Design the shaft of a stepping motor that holds 3.1 N m and takes 260 N sideways at its front tip while turning at up to 1,000 r/min; 30,000 are needed a year. With depth counted rearward from the mounting face, it runs in bearings of 15 mm bore at 2 to 11 mm and 51 to 60 mm, and carries two toothed steel cores of 18 mm bore at 17.5 to 30 mm and 32 to 44.5 mm, which are the opposite poles of a ring magnet, 2 mm thick with a 20 mm bore, clamped between them. Both ends take 12.7 mm couplings that grip 22 mm with two set screws at a right angle, and need at least 32 mm of shaft before the face and 30 mm behind the body's end at 66 mm.

Magnetic steel would short the magnet from core to core, so the shaft is stainless 303, which also turns well.

- **Ends:** they reach 37 mm before the face and 34 mm behind the body. Each has two flats at a right angle, 25 mm long and 1.1 mm deep, so set-screw burrs do not jam a coupling.
- **Strength:** the worst section is the 12.7 mm end where it meets the journal: 260 × 38 / 201 = 49 MPa. Even tripled by the sharp corner, that is under 303's fatigue limit of about 240 MPa.
- **Journals:** ground to 15.005 mm for a light press fit. An undercut lets each ring sit flat on its shoulder.
- **Core seats:** turned to 18.04 mm, then knurled to carry the torque. The cores go on from opposite ends.
- **Collar:** 19.8 mm across, it stops the front core and centres the magnet. At 1.8 mm wide it stays below the magnet's 2 mm, so both cores clamp the magnet.

CAD program (build123d, mm):

```python
"""Shaft."""

from math import radians, tan
from build123d import *

BODY_LENGTH = 66
STACK_FRONT = 15
STACK_LENGTH = 32
LEAD_IN = 0.5
EDGE_BREAK = 0.3
SHEET = 0.5
CORE_SHEETS = 25  # in each core; leaves 1 mm to the motor's bracket at either end, twice what the shaft can shift endwise
CORE_LENGTH = CORE_SHEETS * SHEET
MAGNET_BORE = 20  # passes well clear of the knurl, on to the shaft's collar
MAGNET_T = 2
ROTOR_FRONT = STACK_FRONT + (STACK_LENGTH - MAGNET_T) / 2 - CORE_LENGTH
MAGNET_FRONT = ROTOR_FRONT + CORE_LENGTH
BEARING_BORE = 15
BEARING_W = 9
FRONT_BEARING = 2
REAR_BEARING = 51
SHAFT_D = 12.7
FRONT_TIP = -37
REAR_TIP = BODY_LENGTH + 34
TIP_CHAMFER = 0.5
FLAT_ACROSS = 11.6  # from a flat to the far side
FLAT_LENGTH = 25
CENTRE_D = 3.3
JOURNAL_D = BEARING_BORE + 0.005  # the middle of k5: the bearings keep their play when the stainless shaft is hot
JOURNAL_OVER = 1  # past the bearing
CORE_BORE = 18
CORE_SEAT_D = CORE_BORE + 0.04  # as turned; each core has a straight knurl of its own, whose crests rise to 18.25 and are drawn smooth
SEAT_LEAD = 1
COLLAR_D = MAGNET_BORE - 0.2  # between the cores: it stops the first and centres the magnet
COLLAR_W = MAGNET_T - 0.2  # so that both cores bear on the magnet
UNDERCUT_W = 1.1
UNDERCUT_DEPTH = 0.3


def level(depth):
    return Plane.XY.offset(depth)


def section(points):
    """A half section from points (radius, depth), to revolve."""
    with BuildSketch(Plane.XZ) as sketch:
        Polygon(*points, align=None)
    return sketch.sketch


def shaft_half(tip, shoulder, collar, way):
    """Points (radius, depth) from a tip over journal and core seat to the collar; way points inward."""
    end, journal, seat = SHAFT_D / 2, JOURNAL_D / 2, CORE_SEAT_D / 2
    groove, step = BEARING_BORE / 2 - UNDERCUT_DEPTH, shoulder - way * (BEARING_W + JOURNAL_OVER)
    return [
        (CENTRE_D / 2, tip), (end - TIP_CHAMFER, tip), (end, tip + way * TIP_CHAMFER), (end, step),
        (journal - LEAD_IN, step), (journal, step + way * JOURNAL_OVER), (journal, shoulder - way * UNDERCUT_W), (groove, shoulder - way * UNDERCUT_W), (groove, shoulder),
        (seat - EDGE_BREAK, shoulder), (seat, shoulder + way * SEAT_LEAD), (seat, collar),
        (COLLAR_D / 2 - EDGE_BREAK, collar), (COLLAR_D / 2, collar + way * EDGE_BREAK),
    ]


CENTRE_DEPTH = CENTRE_D / 2 / tan(radians(30))

front = shaft_half(FRONT_TIP, FRONT_BEARING + BEARING_W, MAGNET_FRONT, 1)
rear = shaft_half(REAR_TIP, REAR_BEARING, MAGNET_FRONT + COLLAR_W, -1)
with BuildPart() as shaft:
    revolve(section([(0, FRONT_TIP + CENTRE_DEPTH), *front, *rear[::-1], (0, REAR_TIP - CENTRE_DEPTH)]), Axis.Z)
    with BuildSketch(level(FRONT_TIP), level(REAR_TIP - FLAT_LENGTH)):
        with PolarLocations(FLAT_ACROSS, 2, angular_range=180):
            Rectangle(SHAFT_D, SHAFT_D)
    extrude(amount=FLAT_LENGTH, mode=Mode.SUBTRACT)

result = shaft.part
```
